Limit the elbow of a robot arm mechanically in both directions with one block on the inner arm's top. Datum: elbow axis, x toward the block negative, arm top z = 0.

- On the forearm above, two M8 screw heads, 13 across, swing at radius 48. They hang from z = 16 down to z = 8.
- Each meets a glued-on rubber buffer, 18 long in x, 12 high and 10 thick. The buffers are centred at x = -45, with outer faces at y = ±15.
- The reducer has radius 35; the forearm's underside is at z = 16.
- The arm is aluminium, solid here, and may be cut into by up to 6 mm.

For strength, take a hit of 4 kN along y at z = 12. The heads must pass freely over whatever lies beside the buffers. 300 a year, indoors.

Buffers 10 mm thick with outer faces at ±15 mm leave a post 10 mm wide between them. It is 18 mm long, like the buffers, and ends at z = 15.5, 0.5 mm under the forearm.

The hit acts about 8.5 mm above the post's root: 4,000 × 8.5 / (18 × 10² / 6) = 113 MPa, about a third of C45's yield. It is milled in one piece with its foot.

The foot is 52 x 18 mm and 7.5 thick, let 4 mm into the arm. Its end then takes the push, and the screws only hold the foot down: 4,000 / (11 × 4) = 91 MPa on the flat between the corner radii, which aluminium stands. The foot's top is at z = 3.5, so the M8 heads pass 4.5 mm above it.

Two M4 screws at y = ±20 sit in counterbores, 1 mm clear of the buffers, so a key reaches them with the buffers glued on. Blackening is enough indoors.

The part in FreeCAD (millimetres):

```python
"""Elbow stop. A foot with sunk screws, which is let into the inner arm, and the post between the buffers; the origin is on the joint's axis, at the foot's underside, 4 mm below the arm's top."""

import FreeCAD as App
import Part
from FreeCAD import Vector

CLEARANCE = {3: 3.4, 4: 4.5, 5: 5.5, 8: 9}
COUNTERBORE = {3: 6, 4: 8, 5: 9.5}
ELBOW_STOP = dict(back=-54, front=-36, wide=52, foot=7.5, buffer=-45, screw=4)
STOP_POST = 10
STOP_R = 3.5
ELBOW_BUFFER = (18, 12, 10)
ELBOW_STOP_SCREW_Y = 20


def top(z, points):
    """Places for holes that go down from the height z."""
    return [Vector(x, y, z) for x, y in points]


def bore(shape, places, d, depth):
    for place in places:
        shape = shape.cut(Part.makeCylinder(d / 2, depth, place, Vector(0, 0, -1)))
    return shape


ELBOW_STOP_SCREWS = [(ELBOW_STOP["buffer"], j * ELBOW_STOP_SCREW_Y) for j in (-1, 1)]

length = ELBOW_STOP["front"] - ELBOW_STOP["back"]

foot = Part.makeBox(length, ELBOW_STOP["wide"], ELBOW_STOP["foot"],
                    Vector(ELBOW_STOP["back"], -ELBOW_STOP["wide"] / 2, 0))
corners = [e for e in foot.Edges if abs(e.Vertexes[0].Z - e.Vertexes[1].Z) > 1]
foot = foot.makeFillet(STOP_R, corners)

post = Part.makeBox(length, STOP_POST, ELBOW_STOP["foot"] + ELBOW_BUFFER[1],
                    Vector(ELBOW_STOP["back"], -STOP_POST / 2, 0))

block = foot.fuse(post).removeSplitter()
screws = top(ELBOW_STOP["foot"], ELBOW_STOP_SCREWS)
block = bore(block, screws, CLEARANCE[ELBOW_STOP["screw"]], ELBOW_STOP["foot"])
block = bore(block, screws, COUNTERBORE[ELBOW_STOP["screw"]], ELBOW_STOP["screw"])

result = block
Part.show(result)
```
